Soft battery cells hang low under a small quadcopter, where a stone on the landing place could dent them. Design a shield for their underside.

Datum: centre of the battery's underside, z = 0.
- Battery: 35 mm wide, 30 mm deep and 90 to 105 mm long, according to the pack in use.
- A fabric strap, 20 mm wide and 1.2 mm thick, runs round battery and shield at mid-length, and is drawn tight.
- Ground: z = -7 mm. At least 5 mm must stay free below everything.
- The shield comes off at each battery change, by hand and without tools.
- Dry halls and hard courts. 25 a year.

Only 2 mm may hang below the battery, and the strap already takes 1.2 mm. The shield's sole is therefore also 1.2 mm thick, with a 21.5 mm gap in which the strap lies flush. Everything then clears the ground by 5.8 mm.

The gap would cut the sole in two, so side walls 1.3 mm thick rise 6.8 mm past the battery's underside and join the halves. The strap draws them against the cells, and no other fastening is needed. Their upper corners are rounded to 3 mm.

The ends are open. The 90 mm tray is as long as a short pack and still takes a 105 mm one, which stays bare for 7.5 mm at each end.

It is printed in ABS, lying on its sole, with support under the sides where they cross the gap.

The model, in build123d:

```python
"""Battery guard. A shallow tray that keeps stones off the cells. The strap lies in a gap in its sole and draws up its sides."""

from build123d import *

GUARD_WALL, GUARD_SIDE, GUARD_CORNER = 1.3, 8, 3
BATTERY_SIZE = (90, 35, 30)
STRAP = 1.2
STRAP_SLOT = (21.5, 3)
GUARD_WIDTH = BATTERY_SIZE[1] + 2 * GUARD_WALL
ON_BED = (Align.CENTER, Align.CENTER, Align.MIN)

with BuildPart() as guard:
    with BuildSketch(Plane.XZ) as side:
        with Locations((0, -STRAP)):
            Rectangle(BATTERY_SIZE[0], GUARD_SIDE, align=(Align.CENTER, Align.MIN))
        fillet(side.vertices().group_by(Axis.Y)[-1], GUARD_CORNER)
        Rectangle(STRAP_SLOT[0], STRAP, align=(Align.CENTER, Align.MAX), mode=Mode.SUBTRACT)
    extrude(amount=GUARD_WIDTH / 2, both=True)
    Box(BATTERY_SIZE[0], BATTERY_SIZE[1], GUARD_SIDE, align=ON_BED, mode=Mode.SUBTRACT)

result = guard.part
```
